- One of two fingers on a robot's parallel gripper that takes plant pots, 60 to 70 mm across, from the side, and lifts them.
- Datum: centre of the jaw; x points away from the gripper toward the pot, y away from the other jaw.
- Jaw: 20 × 20 mm, four M4 threads, 7 mm deep, on a 10 mm square. Screws are M4 × 14.
- Motion: each jaw stands 35.5 mm from the middle when open and moves 25 mm inward, with 60 N.
- The pot must end up centred between the jaws, clear of the gripper, whatever its size in that range.
- Rubber pads, 24 × 8 × 3 mm, are available for gluing on.
- Pots weigh up to 0.5 kg and may be wet; other loads reach 2 kg.
- 1,200 a year, two per gripper; one part number for both sides is wanted.

A flat jaw face would let a round pot roll out. I give each finger a crook with two flanks, so the pot rests on four points. The outer flank slopes back at 30° and slides the pot inward; the inner one, at 45°, carries the rubber pad. A 70 mm pot settles after about 13 mm of jaw travel and a 60 mm pot after about 19, both within the 25.

With the jaws open the rounded tips are 2 × (35.5 + 6.5) = 84 mm apart, so the largest pot enters with 7 mm each side.

The finger is cut from 7.94 mm plate, so the 8 mm pad covers its edge. At the crook it is about 10 mm deep: the outer flank's share of the grip, 44 N at 30 mm, gives 1,320 / (7.94 × 10² / 6) = 10 MPa, so strength is no worry in 6061.

Everything lies in one plane, so the laser cuts the outline and only the four screw holes are drilled, and the same piece turned over serves the other jaw. It stays bare, as 6061 stands up to wet pots.

The part in build123d (millimetres):

```python
"""Finger. The open fingers pass a pot of 60 to 70 from the side. The bare outer flanks slide it back onto the rubber pads of the inner ones,
so it stands centred on four points; they hold 70 N dry and 33 N wet. The second finger is the same piece turned over."""

import math
from collections import namedtuple
from build123d import *

LEAD_IN = 0.5
PITCH = {3: 0.5, 4: 0.7, 5: 0.8, 6: 1, 8: 1.25, 12: 1, 14: 1, 16: 1.5}
CLEAR = {3: 3.4, 4: 4.5, 5: 5.5, 6: 6.6, 8: 9}
JAW = (20, 20, 8)
FINGER_T, FINGER_HOLES = 7.94, [(x, y) for x in (-5, 5) for y in (-5, 5)]
CROOK, INNER_FLANK, OUTER_FLANK = (62, 23), (44, 225), (34, -30)  # in plan: the crook's corner, and each flank's length and direction
FINGER_BACK = [(95, 12, 2), (62, 36, 15), (30, JAW[1] / 2, 20)]


def polar(radius, angle):
    return radius * math.cos(math.radians(angle)), radius * math.sin(math.radians(angle))


Cut = namedtuple("Cut", "name kind frame points size depth")


def turned(profile):
    """A body of revolution about z through (diameter, z) points."""
    with BuildPart() as body:
        with BuildSketch(Plane.XZ):
            Polygon(*[(d / 2, z) for d, z in profile], align=None)
        revolve(axis=Axis.Z)
    return body.part


def removed(cut):
    """The metal that one feature takes away."""
    d, depth = cut.size, cut.depth
    if cut.kind in ("face", "pocket", "slot"):
        with BuildPart() as room:
            with BuildSketch():
                {"face": Rectangle, "pocket": RectangleRounded, "slot": SlotCenterToCenter}[cut.kind](*d)
            extrude(amount=-depth)
        return room.part
    if cut.kind == "tap":
        core, drilled = d - PITCH[d], depth + 2.5 * PITCH[d]
        return turned([(0, 0), (d, 0), (d, -depth), (core, -depth), (core, -drilled), (0, -drilled - 0.3 * core)])
    if cut.kind == "ream":
        return turned([(0, 0), (d, 0), (d, -depth), (d - 0.2, -depth), (d - 0.2, -depth - 1), (0, -depth - 1 - 0.3 * (d - 0.2))])
    if cut.kind == "bore":
        return turned([(0, 0), (d + 2 * LEAD_IN, 0), (d, -LEAD_IN), (d, -depth), (0, -depth)])
    return turned([(0, 0), (d, 0), (d, -depth), (0, -depth - 0.3 * d * (cut.kind == "drill"))])


def machine(cuts):
    """Takes a list of features out of the part being built."""
    for cut in cuts:
        tool = removed(cut)
        with Locations(*[cut.frame * Pos(x, y) for x, y in cut.points]):
            add(tool, mode=Mode.SUBTRACT)


def outline(corners):
    """A polygon through (x, y, corner radius) points, counter-clockwise."""
    with BuildSketch() as shape:
        Polygon(*[c[:2] for c in corners], align=None)
        for x, y, radius in corners:
            if radius:
                fillet(shape.vertices().sort_by_distance((x, y, 0))[0], radius)
    return shape.sketch


def from_crook(length, angle):
    x, y = polar(length, angle)
    return CROOK[0] + x, CROOK[1] + y


FINGER_CORNERS = [(-JAW[0] / 2 - 1, -JAW[1] / 2, 3), (JAW[0] / 2, -JAW[1] / 2, 20), (*from_crook(*INNER_FLANK), 10), (*CROOK, 5), (*from_crook(*OUTER_FLANK), 1.5),
                  *FINGER_BACK, (-JAW[0] / 2 - 1, JAW[1] / 2, 3)]
FINGER_CUTS = [Cut("screw holes", "drill", Pos(0, 0, FINGER_T), FINGER_HOLES, CLEAR[4], FINGER_T + 1)]

with BuildPart() as finger:
    extrude(outline(FINGER_CORNERS), amount=FINGER_T)
    machine(FINGER_CUTS)

result = finger.part
```
